Cables up to 10 mm thick enter a buried steel canister through this part, which needs a clear 11 mm opening. It passes through a 4 mm 316L stainless plate, and a heat-shrink sleeve grips at least 45 mm of its straight outside. Similar entries stand 26.5 mm to either side, and a 21.3 mm round one has its axis 27 mm below; sleeves need 8 mm between neighbours. A cable bent aside pushes on its outer end with 300 N. The soil is wet and salty, and the joint with the plate must be watertight without obstructing the sleeve. Each canister has three, so 6,000 are needed a year.

Standard 316L tube, 15 mm outside with a 2 mm wall, gives the 11 mm bore with no boring. The entry below would allow about 16.7 mm outside, so the sleeve has its room.

The length is 56 mm: 50 mm outside for the sleeve, 4 mm through the plate and 2 mm proud inside. That last step gives a fillet weld its leg on the inner face, and the outside stays free of beads.

The sideways push acts 54 mm from the weld: 300 x 54 / 235 mm³ = 69 MPa, about two fifths of what 316L bears before yielding.

Pieces are sawn, then faced on a lathe, which also cuts 0.3 mm chamfers inside and outside at both ends. They take off the burr that would cut a cable sheath or a shrinking sleeve.

The model, in FreeCAD:

```python
"""Small port."""

import FreeCAD as App
import Part
from FreeCAD import Vector

BASE_T = 4
PORT_OUT = 50
PORT_IN = 2  # proud of the inner face by the weld's leg
PORT_WALL, PORT_CHAMFER = 2, 0.3
SMALL_D = 15
PORT_L = PORT_OUT + BASE_T + PORT_IN

d = SMALL_D

port = Part.makeCylinder(d / 2, PORT_L).cut(
    Part.makeCylinder(d / 2 - PORT_WALL, PORT_L)
)
rims = [e for e in port.Edges if isinstance(e.Curve, Part.Circle)]
port = port.makeChamfer(PORT_CHAMFER, rims)

result = port
Part.show(result)
```
